A radio receiver has to sit on the outside of a prosthetic wrist, because the wrist's housing is metal. I need the sleeve that goes round the housing and carries the receiver's case.

The housing is a plain 50 mm cylinder. Measured forward from its rear edge, the free length runs from 8 to 48 mm. The case is bonded on, covers 16.2 mm along the wrist and 17.2 mm across, and is centred at 24 mm. Its four thin wires go inward through a 6.5 mm hole in the housing at 21 mm, under the case. Nothing may stand beyond 54 mm diameter apart from the case.

The sleeve carries only the case and the touch of a hand. It sees splashes and sweat. Yearly need: 100.

With no load to speak of, the band can be thin. I make it a closed ring of sintered PA12, which sweat does not corrode and which needs no mould for 100 a year.

The bore is 50.3 mm. The 0.3 mm over the housing is the room for adhesive, and takes up the spread of a sintered bore. The outside is 51.9 mm, so the wall is 0.8 mm and the ring stays well inside the 54 mm limit.

It is 31 mm long, from 13 to 44 mm ahead of the housing's rear edge. The case, which ends at about 16 and 32 mm, therefore stands wholly on the band.

One 6.5 mm hole matches the housing's and lets the wires through. It also shows the assembler how to turn the band before the adhesive sets.

CAD program (OpenSCAD, mm):

```openscad
// White band. X runs forward along the wrist's axis, and x = 0 lies 76 mm ahead of the housing's rear edge.

$fn = 180;

BOND = 0.3;  // play of a sintered bore that is bonded
MODULE_D = 50;
BAND_X = [-63, -32];
BAND_T = 0.9;
RADIO_HOLE_X = -55;

eps = 0.01;

module band() {
    length = BAND_X[1] - BAND_X[0];
    difference() {
        translate([BAND_X[0], 0, 0])
            rotate([0, 90, 0])
                difference() {
                    cylinder(d = MODULE_D + 2 * BAND_T + 0.1, h = length);
                    translate([0, 0, -eps])
                        cylinder(d = MODULE_D + BOND, h = length + 2 * eps);
                }
        translate([RADIO_HOLE_X, 20, 0])
            rotate([-90, 0, 0])
                cylinder(d = 6.5, h = 8);
    }
}

band();
```
